Two pumps sit back to back under a drone's spray tank; this body feeds both and collects their output. Datum: the tank outlet's axis at the pumps' height; x across, y aft, z up.

- Tank: a 28 mm spigot comes down to z = 17, sealed by a 28 x 3 O-ring, with a 27.8 mm strainer under it. The spigot's 42 mm flange reaches down to z = 27.8, and the tank's floor is at z = 30. Four bosses for 2.9 mm tapping screws end at z = 18, at (±32, ±20).
- Pumps: flanges at x = ±64, four 2.9 mm tapping screws 44 mm apart in a square, sealed by 44 x 2 O-rings. Each 39 mm impeller reaches 15.2 mm inward from there and draws along x. Its fixed 4 mm spindle ends 9.5 mm inside the flange and needs holding there. A 9 mm thrust washer, 6.3 mm inside, pushes inward with about 70 N.
- Outlets: M10 x 1 hose fittings at x = ±53, facing aft at y = 32.

Pressure is 2 bar at most, flow 6 litres a minute per pump. Crop chemicals. 30,000 a year.

Every joint is a possible leak of crop chemicals, so inlet and both pump chambers are one moulding. Glass-filled polypropylene resists the liquids and stays stiff. Three slides form the inlet and the two chambers.

The walls are about 3 mm. At 2 bar a 42 mm chamber sees 0.2 x 21 / 3 = 1.4 MPa, so stiffness at the seals governs, not strength. The pressure acts out to the middle of the O-ring, 46 mm across, and pushes each pump off with 0.2 x 3.14 x 23² = 332 N. A flange just under 5 mm thick takes its four screws.

The spindle's end sits in a post in the middle of each 16 mm inlet. A web across the inlet, 2.4 mm thick at its inner end and 1.6 mm at the chamber, carries the post and passes the thrust into the body, while liquid flows by on both sides.

The inlet steps inward below the spigot, and the strainer lies on that step. A 4 mm deck runs from chamber to chamber and takes the tank's four screws. A rib beneath ties deck and chambers together. The outlets are tapped after moulding.

CAD program (CadQuery, mm):

```python
"""Pump housing."""

import cadquery as cq

LEAD_IN = 0.5  # at the mouths of bores
BOSS_H = 12
PUMP_Z = -30
DECK_SCREW = (32, 20)
DECK_T = 4
SPIGOT_D, SPIGOT_L, SPIGOT_CORD = 28, 13, 3  # the pumps plug onto the tank's spigot over an O-ring that is squeezed 20 % across
PORT_THREAD = 10
PORT_FACE = 32
CHAMBER_AT = 55
PUMP_FACE = 64
PUMP_SCREW = 22
THRUST_AT = 6.3

SUMP_RIM, STRAINER_SEAT, DECK_Z = -PUMP_Z - 2.4, -PUMP_Z - SPIGOT_L - 1.3, -PUMP_Z - BOSS_H
PORT_X = CHAMBER_AT - 2


def spun(profile, plane="XZ", origin=(0, 0, 0)):
    """The (radius, height) profile revolved about the plane's y axis."""
    return cq.Workplane(plane, origin=origin).polyline(profile).close().revolve(360, (0, 0, 0), (0, 1, 0))


def pump_chamber():
    return spun([(0, 0), (7.5, 0), (8, 48), (20.8, 48), (21, PUMP_FACE), (0, PUMP_FACE)], "YX")


def sump_room():
    r, gland = SPIGOT_D / 2, SPIGOT_D / 2 + 0.8 * SPIGOT_CORD
    return spun([(0, -10), (r - 2, -10), (r - 1.7, STRAINER_SEAT), (r + 0.08, STRAINER_SEAT), (r + 0.16, SUMP_RIM - 4), (gland - 0.02, SUMP_RIM - 4), (gland + 0.02, SUMP_RIM - LEAD_IN),
                 (gland + LEAD_IN, SUMP_RIM), (0, SUMP_RIM)])


def spindle_post():
    """On a web across the inlet. It holds the spindle's front end and takes the impeller's thrust."""
    tip = PUMP_FACE - THRUST_AT
    web = cq.Workplane("YZ", origin=(10, 0, 0)).rect(2.4, 18).extrude(37, taper=0.6)
    bore = spun([(0, 10), (1.1, 10), (1.55, tip - 3.5), (2.02, tip - 3.5), (2.06, tip), (0, tip)], "YX")
    return spun([(0, 10), (3.9, 10), (3.4, tip), (0, tip)], "YX").union(web).cut(bore)


def pump_flange():
    drafted = (
        cq.Workplane("XZ", origin=(PUMP_FACE + 5.2, 0, 0))
        .rect(20, 80)
        .extrude(30, both=True, taper=0.6)
    )
    return (
        cq.Workplane("YZ", origin=(PUMP_FACE - 6, 0, 0))
        .polyline([(27, -27), (27, 27), (0, 27.5), (-27, 27), (-27, -27), (0, -27.5)])
        .close()
        .extrude(6)
        .edges("|X")
        .edges("<Y or >Y")
        .fillet(5)
        .intersect(drafted)
    )


def pump_housing_moulding():
    # Sump tee and both pump chambers in one moulding
    housing = spun([(0, -13.4), (15, -12.8), (15.3, 11), (17.2, 13), (17.2, 19.5), (19.4, 21), (19.4, SUMP_RIM), (0, SUMP_RIM)])

    barrel = spun([(0, 0), (10.5, 0), (11, 44.6), (24, 45), (24, PUMP_FACE - 1), (0, PUMP_FACE - 1)], "YX")
    port = spun([(0, 15), (8.2, 15), (8, PORT_FACE), (0, PORT_FACE)], "XY", (PORT_X, 0, 0))
    for part in (barrel, pump_flange(), port):
        housing = housing.union(part).union(part.mirror("YZ"))

    # the deck spans from chamber to chamber
    deck = (
        cq.Workplane("XZ", origin=(0, 0, DECK_Z - DECK_T / 2))
        .rect(93, DECK_T + 0.3)
        .extrude(DECK_SCREW[1] + 7, both=True, taper=0.55)
    )
    rib = cq.Workplane("XY", origin=(0, 0, 9)).box(92, 2.4, DECK_Z - 10, centered=(True, True, False))
    housing = housing.union(deck).union(rib)

    chamber, post = pump_chamber(), spindle_post()
    housing = housing.cut(chamber).cut(chamber.mirror("YZ"))
    housing = housing.union(post).union(post.mirror("YZ"))

    port_core = (
        cq.Workplane("XZ", origin=(PORT_X, PORT_FACE, 0))
        .circle((PORT_THREAD - 1.6) / 2)
        .extrude(PORT_FACE - 15, taper=0.6)
    )
    housing = housing.cut(port_core).cut(port_core.mirror("YZ"))
    return housing.cut(sump_room())


result = (
    pump_housing_moulding()
    # pump screws, through both flanges
    .copyWorkplane(cq.Workplane("YZ", origin=(PUMP_FACE, 0, 0)))
    .rarray(2 * PUMP_SCREW, 2 * PUMP_SCREW, 2, 2)
    .hole(2.3)
    # deck screws
    .copyWorkplane(cq.Workplane("XY", origin=(0, 0, DECK_Z)))
    .rarray(2 * DECK_SCREW[0], 2 * DECK_SCREW[1], 2, 2)
    .hole(3.4)
    # port threads
    .copyWorkplane(cq.Workplane("ZX", origin=(0, PORT_FACE, 0)))
    .pushPoints([(0, PORT_X), (0, -PORT_X)])
    .hole(PORT_THREAD, 13.5)
)
```
